Four upright corners of a screwed sheet-metal robot need a piece behind them that holds side panel and end panel together.

- Datum: the inner corner where the two panels meet, at the floor's upper face.
- Both panels are 3 mm thick, with M3.5 × 8 screws 12.9 mm from the corner, at heights of 7.8, 33.2 and 58.6 mm.
- The rails under the lid begin 76 mm above the floor.
- A tyre turns nearby: it comes within 13.6 mm of the end panel and 12 mm of the side panel. An axle plate, 3.5 mm from the side panel, begins 38 mm from the end panel.
- A ram of 1,300 N on an end panel may land at one corner.
- Panels are taken off and refitted at the contest with a screwdriver.
- Needed: four a year, for one machine.

The panels have to come off from outside, so the threads belong in the post. Aluminium angle, 20 × 20 × 4 mm, gives each panel a flat leg to lie on. It is sawn to 76 mm, which fills the height between floor and rails.

Each leg has three M3.5 threads, 12.9 mm from the heel. The screws of both panels sit at the same heights, but they don't meet: a tip ends 5 mm from the corner, and the crossing screw's flank begins at 11.1 mm. Because both legs carry the same holes, one piece serves all four corners.

If a ram of 1,300 N goes through the three screws in the side leg, each takes 433 N and presses the 4 mm wall with 433 / (3.5 × 4) = 31 MPa, which is low for 6061-T6. The end leg is 4 mm thick where the tyre leaves 13.6 mm.

The model, in FreeCAD:

```python
"""Corner post, drawn lying down: its heel is on the X axis, +X points up in the robot,
and the origin is at mid-length, 38 mm above the floor's upper face."""

import FreeCAD as App
import Part
from FreeCAD import Vector

LENGTH, HEIGHT = 235, 102
SHEET = 3
GROUND = 8  # ground clearance
TOP = GROUND + HEIGHT
DECK, CEILING = GROUND + SHEET, TOP - SHEET  # inner faces of floor and lid
MIDDLE = LENGTH / 2
SCREW_PITCH = 25.4
SCREW_D = 3.5
COLUMNS = [MIDDLE + k * SCREW_PITCH for k in range(-4, 5)]  # x of the screws in a lengthwise row
ROWS = [TOP - 15 - k * SCREW_PITCH for k in range(4)]  # z of the screws in an upright row
POST_GAUGE = COLUMNS[0] - SHEET
ANGLE_LEG, ANGLE_WALL = 20, 4  # stock angle behind every seam
POST_LENGTH = CEILING - ANGLE_LEG - DECK
POST_HOLES = [(z - DECK - POST_LENGTH / 2, POST_GAUGE) for z in ROWS[1:]]

start = Vector(-POST_LENGTH / 2, 0, 0)
level_leg = Part.makeBox(POST_LENGTH, ANGLE_LEG, ANGLE_WALL, start)
upright_leg = Part.makeBox(POST_LENGTH, ANGLE_WALL, ANGLE_LEG, start)
bar = level_leg.fuse(upright_leg).removeSplitter()

holes = []
for along, gauge in POST_HOLES:
    holes.append(Part.makeCylinder(SCREW_D / 2, ANGLE_WALL + 2, Vector(along, gauge, -1), Vector(0, 0, 1)))
    holes.append(Part.makeCylinder(SCREW_D / 2, ANGLE_WALL + 2, Vector(along, -1, gauge), Vector(0, 1, 0)))

result = bar.cut(holes)
Part.show(result)
```
